Close the blind end of a cylindrical housing that holds a power supply at 2,000 m, with 20 MPa of sea outside and air at 1 bar within.

Datum: the tube's end face.

- Tube: aluminium, 203.2 mm outside, bored to 167 mm for 46 mm of depth. The first 14 mm are relieved to 169.5 mm.
- Three holes for M6 screws pass radially through the tube wall, 9 mm from the end, 120 degrees apart.
- Seal with O-rings of 159 mm bore and 5 mm cord; a single fault must not let water in.
- It must come out on deck without prying at the sealing faces.
- Outside, hoses may brush past, so no sharp rim.
- Two a year.

At two a year I turn the cap solid from 6061-T6 bar and anodise it; hollowing it would only add work. A spigot 44 mm long enters the bore with 0.16 mm of play on the diameter. It carries two O-ring grooves, 4 mm deep from the bore, which squeeze the cord by a fifth. The second ring is the reserve.

The sea pushes with up to 649 kN. A shoulder takes this on the tube's end at about 67 MPa, so the three M6 screws only keep the cap in place; they sit outside the seals. As a flat plate 62 mm thick, the cap would bend at about 57 MPa, and the 30 mm crown lowers that. The crown also gives hoses a smooth surface. Left raw, it would meet the cap's side in a corner of about 123 degrees, and the M8 threads would break out of its slope with lips of about 60 degrees, so I turn a 2 mm radius on the rim and round the mouths of the three threads by 1 mm by hand.

Three M8 threads go through the flange. Screws in them bear on the tube's end and jack the cap out.

CAD program (CadQuery, mm):

```python
"""Power dome."""

import math
import cadquery as cq

LEAD_IN = 1
M6_D, M6_PITCH, M6_CORE = 6, 1, 5
M8_D = 8
BOTTLE_D, BOTTLE_SEAT, BOTTLE_CROWN = 203.2, 167, 30
CAP_T, CAP_SPIGOT, CAP_PLAY, CAP_SCREW_Z, CAP_SCREWS, CAP_GROOVES = 18, 44, 0.16, 9, 3, (20, 32)
MOUTH_RELIEF = 1.25
GROOVE_DEPTH = 4
GROOVE_W = 6.6
RIM_ROUND, MOUTH_ROUND = 2, 1  # of the crown's rim and of the M8 threads' mouths in it, where hoses brush past


def blind(r, z, d, pitch, core, length):
    """A tapped hole towards the axis from (r, 0, z), drilled three pitches deeper than its thread."""
    depth = length + 3 * pitch
    tip = depth + core / 2 / math.tan(math.radians(59))
    return (
        cq.Workplane("XZ")
        .polyline([
            (r, z),
            (r, z + d / 2),
            (r - length, z + d / 2),
            (r - length, z + core / 2),
            (r - depth, z + core / 2),
            (r - tip, z),
        ])
        .close()
        .revolve(360, (0, z), (1, z))
    )


def cap_blank(d, seat, crown):
    """A cap as it leaves the lathe; its shoulder lies on z = 0."""
    r, spigot = d / 2, (seat - CAP_PLAY) / 2
    root = seat / 2 - GROOVE_DEPTH
    grooves = [p for z in CAP_GROOVES for p in ((spigot, GROOVE_W / 2 - z), (root, GROOVE_W / 2 - z), (root, -GROOVE_W / 2 - z), (spigot, -GROOVE_W / 2 - z))]
    top = CAP_T + crown
    dome_r = (r**2 + crown**2) / (2 * crown)
    half = math.asin(r / dome_r) / 2
    return (
        cq.Workplane("XZ")
        .polyline([(r, CAP_T), (r, 0), (spigot, 0), *grooves, (spigot, 3 - CAP_SPIGOT), (spigot - LEAD_IN, -CAP_SPIGOT), (0, -CAP_SPIGOT), (0, top)])
        .threePointArc((dome_r * math.sin(half), top - dome_r * (1 - math.cos(half))), (r, CAP_T))
        .close()
        .revolve(360, (0, 0), (0, 1))
        .faces(">Z").edges("<Z").fillet(RIM_ROUND)
    )


cap = cap_blank(BOTTLE_D, BOTTLE_SEAT, BOTTLE_CROWN)

# the radial screws
screw = blind((BOTTLE_SEAT - CAP_PLAY) / 2, -CAP_SCREW_Z, M6_D, M6_PITCH, M6_CORE, 14)
for k in range(CAP_SCREWS):
    cap = cap.cut(screw.rotate((0, 0, 0), (0, 0, 1), -90 + 360 * k / CAP_SCREWS))

# three M8 that bear on the tube's end and jack the cap out
jacks = (
    cq.Workplane("XY")
    .polarArray((BOTTLE_D + BOTTLE_SEAT + 2 * MOUTH_RELIEF) / 4, 90, 360, CAP_SCREWS)
    .circle(M8_D / 2)
    .extrude(CAP_T + BOTTLE_CROWN)
)
cap = cap.cut(jacks)

mouths = cap.faces(">Z").val().innerWires()
cap = cap.newObject([edge for wire in mouths for edge in wire.Edges()]).fillet(MOUTH_ROUND)  # by hand

result = cap
```
